The lowest piece of a diffusion pump's jet stack encloses the boiling oil and leads its vapour up to ring nozzles and to one sideways nozzle.

Heights are from the gutter it stands in, radii from the pump's axis.
- Boiler floor: edge at radius 212 up to 2 high, tapering to 203 at 6. Oil stands to 23 and must flow in under the wall, yet seal it.
- A pin of 8, at radius 216.5 and 6 high, sets the direction. The sideways nozzle, 44 outside, points opposite at height 137.
- Shell: inside radius 224.4. Gas leaves by a 119 port centred on that nozzle, so keep the way to it wide.
- Top: a flat face at 335 for three spacers at radius 174, with 5 mm pegs.
- The next stage's 2 mm skirt slopes, mid-wall, from radius 187 at 346 to 201 at 314. The throat inside it must be 1.5 to 6.
- Inside, a baffle of radius 185.8 sits at 86. Load about 100 N in all; vacuum, silicone oil, 230 °C.
- 150 a year.

The wall must be wide at the floor, to take in the boiling surface, and narrow above, to let gas reach the port. I spin it from 2 mm 3003 aluminium, which forms easily. The shape widens only downward, so it comes off its block.

The foot is 213 in radius inside, 1 mm clear of the floor's edge, whose taper guides it to the middle. Above it the wall draws in to 188 outside. The flare ends 70 up, below the port's lower edge at 77.5, so gas there has a 36 mm gap to the shell.

Eight half-round notches let oil in. Seven are 6 high and one is 9, all well under the oil's surface at 23, so vapour cannot escape through them. Only the large notch fits over the pin, so the 44.2 hole for the sideways nozzle can face only the port.

The top turns inward as a flat lip with three 5.5 holes for the spacers' pegs. Its outer corner has a radius of 6, which leaves a smooth throat of 4.4 under the next skirt.

CAD program (FreeCAD, mm):

```python
"""Jet base. Its z = 0 is the middle of the top lip's wall, 334 above the gutter."""

import FreeCAD as App
import Part
from FreeCAD import Vector
from math import cos, radians, sin, tan


def polar(radius, angle, z=0):
    return Vector(radius * cos(radians(angle)), radius * sin(radians(angle)), z)


INLET = dict(d=596.9, bore=457.2, t=25.4, circle=539.8, holes=16, hole=28.7, groove=474.7, width=9.4, depth=4.6)
SHELL_R = INLET["bore"] / 2 - 0.2
PLATE_Z = 86
PLATE_T = 34
FLOOR_Z = PLATE_Z + PLATE_T
GUTTER_Z = FLOOR_Z - 6  # round the floor, for the jet's foot
ARM_Z = 251
JET_T = 2
JET_FILLET = 5
JET_LIP = 24
JETS = [(187, 448), (157, 640), (121, 830), (47, 1068)]  # radius and height of each chimney's lip
FOOT_R, FOOT_H, FLARE_H, NOTCHES = 214, 30, 70, {a: 12 if a else 18 for a in range(0, 360, 45)}  # only the wide notch takes the pin
PEG_HOLE = 5.5
SPACER_IN = 13
NOZZLE_D = 44


def left(d):
    """The unit normal to the left of a direction in the XZ plane."""
    return Vector(-d.z, 0, d.x).normalize()


def folded(middle, t, radius=None):
    """The section of a sheet along its middle line; bends have one thickness inside unless said."""
    radius = radius or 1.5 * t
    points = [Vector(x, 0, z) for x, z in middle]

    def side(off):
        edges = []
        first = start = points[0] + left(points[1] - points[0]) * off
        for before, corner, after in zip(points, points[1:], points[2:]):
            u = (corner - before).normalize()
            v = (after - corner).normalize()
            half = u.getAngle(v) / 2
            reach = radius * tan(half)
            a = corner - u * reach + left(u) * off
            m = corner + (v - u).normalize() * (radius / cos(half) - radius) + left(u + v) * off
            b = corner + v * reach + left(v) * off
            edges += [Part.LineSegment(start, a).toShape(), Part.Arc(a, m, b).toShape()]
            start = b
        last = points[-1] + left(points[-1] - points[-2]) * off
        edges.append(Part.LineSegment(start, last).toShape())
        return edges, first, last

    one, one_first, one_last = side(t / 2)
    other, other_first, other_last = side(-t / 2)
    far_end = Part.LineSegment(one_last, other_last).toShape()
    near_end = Part.LineSegment(other_first, one_first).toShape()
    return Part.Face(Part.Wire(one + [far_end] + other[::-1] + [near_end]))


BASE_R, BASE_H = JETS[0][0], JETS[0][1] - GUTTER_Z
BASE_LINE = [(BASE_R - JET_LIP, 0), (BASE_R, 0), (BASE_R, FLARE_H - BASE_H), (FOOT_R, FOOT_H - BASE_H), (FOOT_R, -BASE_H)]


def spacer_places(n, z=0):
    """The three spacers on lip n."""
    return [polar(JETS[n][0] - SPACER_IN, a, z) for a in (0, 120, 240)]


def spun(middle, pegs=()):
    piece = folded(middle, JET_T, JET_FILLET).revolve(Vector(0, 0, 0), Vector(0, 0, 1), 360)
    for at in pegs:
        piece = piece.cut(Part.makeCylinder(PEG_HOLE / 2, 2 * JET_T, at - Vector(0, 0, JET_T)))
    return piece


base = spun(BASE_LINE, spacer_places(0))
for angle, d in NOTCHES.items():
    base = base.cut(Part.makeCylinder(d / 2, SHELL_R - BASE_R, polar(BASE_R, angle, -BASE_H), polar(1, angle)))
base = base.cut(Part.makeCylinder(NOZZLE_D / 2 + 0.1, FOOT_R, Vector(0, 0, ARM_Z - JETS[0][1]), Vector(-1, 0, 0)))

result = base.removeSplitter()
Part.show(result)
```
